Iron dust must stay out of an electrical cabinet whose doors close flush in an opening cut from 2 mm sheet, and this part, one at each end of the opening, gives the door's side seal something to press on. The seal is a foam strip 12 mm wide and 4.5 mm thick on the door's edge; with the door shut it lies 5 to 17 mm behind the sheet's rear face and must be squeezed into the 3 mm gap beside the door. A sill and a lintel, both 20 mm deep from the sheet's rear face and running 10.5 mm past the opening, leave 466 mm between them; the cabinet's side wall is at least 17 mm from the opening's edge, no load acts but the foam's pressure, and 400 are needed a year.

The sheet's own edge is only 2 mm wide and lies in front of the seal, so without a jamb the foam would touch nothing. I use a plain strip, laser-cut from S235 and welded on edge behind the sheet.

Its inner face is flush with the opening, which keeps the gap at 3 mm and squeezes the foam by a third. It is 20 mm deep. The seal ends at 17 mm, so 3 mm are spare, and the strip finishes level with sill and lintel.

At 466 mm long it fills the height between those two and leaves no open corner. It is 4 mm thick, so sill and lintel still stand 6.5 mm past it and leave a ledge for the weld. It needs no holes or bends. It is powder coated together with the cabinet.

CAD program (CadQuery, mm):

```python
"""Jamb."""

import cadquery as cq

SHEET = 2  # panels and covers
CABINET_Z = (100, 642)
DOOR_H = 450
DOOR_D = 22
DOOR_Z = 145
DOOR_GAP = 3
JAMB_T = 4
LINTEL_H = 30
SILL_TOP = CABINET_Z[0] + SHEET + LINTEL_H

result = (
    cq.Workplane("XY", origin=(0, 0, SILL_TOP - DOOR_Z))
    .box(
        JAMB_T,
        DOOR_D - SHEET,
        DOOR_H + DOOR_GAP - (SILL_TOP - DOOR_Z),
        centered=(True, False, False),
    )
)
```
